- Lower cross member at each end of a small frame; it keeps two upright posts apart and square.
- Posts: 20 mm square tube, stainless 304, 1 mm wall, with 120 mm between their facing sides. They stand on a flat sheet, and the rail lies on that sheet too.
- A flat module, 16 mm wide, is taped on top of one of the rails.
- Worst load: an arm above the frame leans sideways with 10 N m.
- Dry indoor air. Need: 10 a year.

The rail meets stainless posts of 20 mm tube, so the same 20 × 20 × 1 mm tube in 304 is the simplest choice. The walls match, which makes the corners easy to weld, and all members come from one stock length. It is sawn square to 120 mm.

Strength doesn't decide the section. Taken wholly by one rail, the 10 N m give about 10,000 / 434 = 23 MPa, a tenth of the yield strength. The flat top is wide enough for the taped module.

Welding closes both ends, and the trapped air would blow through the last bit of the seam. One 3 mm hole in the middle of the lower wall lets it out. There it is hidden against the sheet.

The part in build123d (millimetres):

```python
"""End rail."""

from build123d import *

TUBE, TUBE_WALL = 20, 1
FRAME_WIDE = 160
DOWN = (Align.CENTER, Align.CENTER, Align.MAX)


def drilled(d, depth):
    Cylinder(d / 2, depth, align=DOWN, mode=Mode.SUBTRACT)


def make_tube(length):
    with BuildPart() as tube:
        with BuildSketch(Plane.YZ):
            RectangleRounded(TUBE, TUBE, 2)
            RectangleRounded(TUBE - 2 * TUBE_WALL, TUBE - 2 * TUBE_WALL, 2 - TUBE_WALL, mode=Mode.SUBTRACT)
        extrude(amount=length / 2, both=True)
    return tube.part


with BuildPart() as rail:
    add(make_tube(FRAME_WIDE - 2 * TUBE))
    with Locations((0, 0, -TUBE / 2 + TUBE_WALL)):  # vent for welding
        drilled(3, TUBE_WALL)

result = rail.part
```
